A hollow-shaft servo motor, used in two robot joints, needs its rear closed.

Datum: the housing's rear face, z outward, angles about the shaft; mm.

- Housing: 85 bore, 104 flange. On a 96 circle: six M4 tie screws from 15°, three M3 from 45°, a 3 mm diamond pin at 225°, relieved along the radius.
- Ball bearing 30 x 42 x 7 at z -4 to 3, held both ways.
- A winding liner with a 50.3 hole ends at z -3.
- Brake on a face at z 6: 48 recess, 1.6 deep, three M3 on 59 from 30°. It holds 2.4 Nm.
- Lead socket: 9 shank at R36.5, -15°. Lead bush: 6 hole at R37.5, 120°.
- Cable supports: M4 at R39.5 and M3 at R48, on a line at -62.4° in one joint and at 150° in the other.
- 400 a year, two per robot.

Concentricity matters most, because this piece centres the rotor in the stator. I turn it from 6061-T6, with the 85 mm spigot and the bearing's seat cut in one chucking.

The bearing sits in a hub of 50 mm outside diameter that reaches in through the liner's hole, so it adds little length. A lip stops its outer ring on one side, and a snap ring in a 43.2 mm groove on the other. This end thus fixes the shaft lengthwise.

The flange is 6 mm thick and the spigot 3 mm long, so threads inside the spigot's diameter get 9 mm. On the outer face a 1.5 mm rim of 48 mm centres the brake.

Both joints' cable supports are drilled in every piece, at -62.4° and at 150°. Two spare threads cost less than keeping two variants. The pin's hole fixes the angle, so the lead always meets its exit.

The model, in FreeCAD:

```python
"""End shield. Here the housing's rear face, the brief's datum, lies at z = 102."""

import math
import FreeCAD as App
import Part
from FreeCAD import Vector

FIT = 0.03  # comes off the pilots and spigots that enter turned or bored seats
LEAD = 0.5  # lead-in chamfer
CLEAR = {3: 3.4, 4: 4.5, 5: 5.5, 6: 6.6, 8: 9}
SHOULDER_LOBE = (36, -69, 29)
ELBOW_LOBE_ANGLE = 150
CARTRIDGE_FLANGE = 104
CARTRIDGE_BOLTS = 96
STATOR_D = 85
ROTOR_BEARING = (30, 42, 7)  # 6806
REAR_BEARING_AT = 98
SHIELD_AT, SHIELD_HUB_D = (102, 108), 50
CLOSING_ANGLE = 45
CLOSING_DOWEL = 225
BRAKE_PILOT = 48
PILOT_L = 1.5
BRAKE = (66, 18, 59)  # diameter, length, bolt circle
CLIP = (26.6, 1.5)  # the second is the thickness of the snap ring in the bore; the first is not used here
BORE_RING = 43.2
LEAD_HOLE = (36.5, 9)
LEAD_ANGLE = -15
LEAD_EXIT = (37.5, 120)
LEAD_BUSH = 6
SPACER_R = 39.5
RUN_OUT = 0.5  # how far the tools go past a through hole


def polar(r, angle):
    return r * math.cos(math.radians(angle)), r * math.sin(math.radians(angle))


def circle_of(d, count, first=0):
    return [polar(d / 2, first + 360 * k / count) for k in range(count)]


def spin(profile):
    """Revolves (r, z) points about the z axis."""
    points = [Vector(r, 0, z) for r, z in profile]
    face = Part.Face(Part.makePolygon(points + points[:1]))
    return face.revolve(Vector(0, 0, 0), Vector(0, 0, 1), 360)


def stepped(*steps):
    """A turned contour as (r, z) points: steps of (diameter, from, to), in rising order."""
    return [point for d, start, end in steps for point in ((d / 2, start), (d / 2, end))]


def broken(profile, size=LEAD):
    """The closed profile with a chamfer on each square outside corner that has room for one."""
    area = sum(a[0] * b[1] - b[0] * a[1] for a, b in zip(profile, [*profile[1:], profile[0]]))
    points = []
    for before, here, after in zip([profile[-1], *profile], profile, [*profile[1:], profile[0]]):
        corner = Vector(*here, 0)
        back, on = Vector(*before, 0) - corner, Vector(*after, 0) - corner
        if abs(back.dot(on)) < 1e-6 and on.cross(back).z * area > 0 and min(back.Length, on.Length) > 2.5 * size:
            for v in (back, on):
                point = corner + v * (size / v.Length)
                points.append((point.x, point.y))
        else:
            points.append(here)
    return points


def ring_profile(outside, inside, size=LEAD):
    """The section of a turned ring from its outer and its inner steps."""
    return broken(stepped(*outside) + stepped(*inside)[::-1], size)


def drill(points, d, depth):
    """The tools for like through holes from the shield's rear face; threads stand at their major diameter."""
    bottom = SHIELD_AT[1] - depth - RUN_OUT
    return [Part.makeCylinder(d / 2, depth + 2 * RUN_OUT, Vector(x, y, bottom)) for x, y in points]


TIE_SCREWS = circle_of(CARTRIDGE_BOLTS, 6, 15)
CLOSING_SCREWS, CLOSING_DOWEL_AT = circle_of(CARTRIDGE_BOLTS, 3, CLOSING_ANGLE), polar(CARTRIDGE_BOLTS / 2, CLOSING_DOWEL)


def groove(root, start, end, outward=4):
    return spin([(root / 2, start), (root / 2 + outward, start), (root / 2 + outward, end), (root / 2, end)])


SHIELD_HUB, SHIELD_NOSE, SHIELD_LIP, SHIELD_TOP = REAR_BEARING_AT - 4, SHIELD_AT[0] - 3, REAR_BEARING_AT + ROTOR_BEARING[2], SHIELD_AT[1] + PILOT_L
END_SHIELD = ring_profile([(SHIELD_HUB_D, SHIELD_HUB, SHIELD_NOSE), (STATOR_D - FIT, SHIELD_NOSE, SHIELD_AT[0]), (CARTRIDGE_FLANGE, *SHIELD_AT), (BRAKE_PILOT - FIT, SHIELD_AT[1], SHIELD_TOP)],
                          [(ROTOR_BEARING[1], SHIELD_HUB, SHIELD_LIP), (39.5, SHIELD_LIP, SHIELD_TOP)])
SHIELD_GROOVE = (BORE_RING, REAR_BEARING_AT - CLIP[1] - 0.05, REAR_BEARING_AT)
BRAKE_SCREWS = circle_of(BRAKE[2], 3, 30)
LOBE_ANGLES = {2: math.degrees(math.atan2(SHOULDER_LOBE[1], SHOULDER_LOBE[0])), 3: ELBOW_LOBE_ANGLE}
# points, diameter, depth
SHIELD_HOLES = {
    "ties": (TIE_SCREWS, CLEAR[4], SHIELD_AT[1] - SHIELD_AT[0]),
    "brake": (BRAKE_SCREWS, 3, SHIELD_AT[1] - SHIELD_NOSE),
    "spacers": ([polar(SPACER_R, angle) for angle in LOBE_ANGLES.values()], 4, SHIELD_AT[1] - SHIELD_NOSE),
    "lead": ([polar(LEAD_HOLE[0], LEAD_ANGLE)], LEAD_HOLE[1], SHIELD_AT[1] - SHIELD_NOSE),
    "bush": ([polar(*LEAD_EXIT)], LEAD_BUSH, SHIELD_AT[1] - SHIELD_NOSE),
    "housing": (CLOSING_SCREWS, CLEAR[3], SHIELD_AT[1] - SHIELD_AT[0]),
    "dowel": ([CLOSING_DOWEL_AT], 3, SHIELD_AT[1] - SHIELD_AT[0]),
    "racks": ([polar(CARTRIDGE_BOLTS / 2, angle) for angle in LOBE_ANGLES.values()], 3, SHIELD_AT[1] - SHIELD_AT[0]),
}


def make_end_shield():
    shield = spin(END_SHIELD)
    shield = shield.cut(groove(*SHIELD_GROOVE, outward=-4))
    return shield.cut([tool for holes in SHIELD_HOLES.values() for tool in drill(*holes)])


result = make_end_shield()
Part.show(result)
```
